- Closes the side of a sealed electrical box under a vehicle's body; removed for service.
- Datum: centre of the box's upright mouth.
- Box rim: 474 wide, 280 high.
- Seal: 3 mm foam on the rim, round an opening 406 wide and 256 high.
- Fixing points: six M4 threaded posts, 226 mm left and right, at 105 above, level with and 105 below datum. Their ends stand 2 mm proud of the rim.
- The seal must be pressed along its whole length, top and bottom included.
- A sensor behind the body skin leaves 55 mm free in front of the posts.
- Splashed and damp; 120 a year.

The posts stand only at the two ends, so the top and bottom of the lid must press the foam over a 452 mm span without help. A flat sheet would bow there and leak. I fold both long edges into flanges 16 mm deep, which stiffen it in exactly that direction.

They point outward. The lid is 278 high on a 280 rim, so inward flanges would land on the rim and hold the lid off the seal. Outward they use 16 of the 55 mm free.

It is 2 mm DC01, which folds cleanly, cut 474 long to cover the posts. Six 4.5 mm holes pass the M4 screws. The lid stops on the posts, which squeezes the foam from 3 to 2 mm however hard the screws are turned. Powder coating keeps off rust.

The part in CadQuery (millimetres):

```python
"""Control box lid. y points up and z out of the box; the origin is level with the centre of the mouth, on the lid's inner face, 2 mm in front of the rim."""

import cadquery as cq

BOX = (430, 280, 110)
BOX_T = 2
BOX_EAR = 22

length = BOX[0] + 2 * BOX_EAR
height = 16
edge = BOX[1] / 2 + BOX_T / 2 - 3

inside = (
    cq.Workplane("XY", origin=(0, 0, BOX_T))
    .box(length, 2 * edge - BOX_T, height - BOX_T, centered=(True, True, False))
    .edges("|X and <Z")
    .fillet(BOX_T)
)

lid = (
    cq.Workplane("XY")
    .box(length, 2 * edge + BOX_T, height, centered=(True, True, False))
    .edges("|X and <Z")
    .fillet(2 * BOX_T)
    .cut(inside)
)

lid_screws = (
    cq.Workplane("XY")
    .rarray(BOX[0] + BOX_EAR, 105, 2, 3)
    .circle(4.5 / 2)
    .extrude(BOX_T)
)

result = lid.cut(lid_screws)
```
